Two openings in the sloping metal cover of an outdoor robot need see-through panes, so that students can look at the electronics and a radio aerial can work behind one. Each opening is 88 x 154 mm with 22 mm corners, in 2 mm aluminium sheet. The pane goes underneath, on a foam gasket held to 2 mm by spacers 6 mm across. Measured from the opening's middle, with the short side first, M3 screws pass at (±49.5, ±50) and (±25, ±82.5) mm. The pane must stand sun, splashes, knocks and a hand leaning on it, over a temperature swing of 30 K or so. Ten are needed a year.

A pane that may be leaned on shouldn't shatter, and it must let radio through. That leads to tinted polycarbonate, 3 mm thick, routed from sheet while taped to a spoil board. Bare polycarbonate yellows and turns brittle in the sun, so the sheet is bought with UV protection, and the protected face is marked and fitted outward. At ten a year no tool is worth making.

It laps the opening by 13 mm all round, so it is 114 × 180 mm with 35 mm corners that follow the opening's. The lap leaves room for the spacers with foam on both sides of them, and more than 5 mm of plastic between each hole and the edge.

The holes are 4 mm for M3 screws. Polycarbonate grows more than aluminium: over the 165 mm between the end screws, 30 K makes a difference of about 0.2 mm. The 0.5 mm of play round each screw takes that up, so the pane isn't strained at its holes. The pane stays flat, with no step or rebate, because the gasket does the sealing.

The part in OpenSCAD (millimetres):

```openscad
// Window.

$fn = 96;

WINDOW_L = 88;
WINDOW_W = 154;
WINDOW_R = 22;
WINDOW_SCREWS = [for (p = [[49.5, 50], [25, 82.5]], a = [-1, 1], b = [-1, 1]) [a * p[0], b * p[1]]];
PANE_LAP = 13;
PANE_T = 3;
PANE_HOLE = 4;

module rounded_rectangle(l, w, r) {
    offset(r = r)
        square([l - 2 * r, w - 2 * r], center = true);
}

module circles(points, d) {
    for (p = points)
        translate(p)
            circle(d = d);
}

module pane() {
    linear_extrude(height = PANE_T)
        difference() {
            rounded_rectangle(WINDOW_L + 2 * PANE_LAP, WINDOW_W + 2 * PANE_LAP, WINDOW_R + PANE_LAP);
            circles(WINDOW_SCREWS, PANE_HOLE);
        }
}

pane();
```
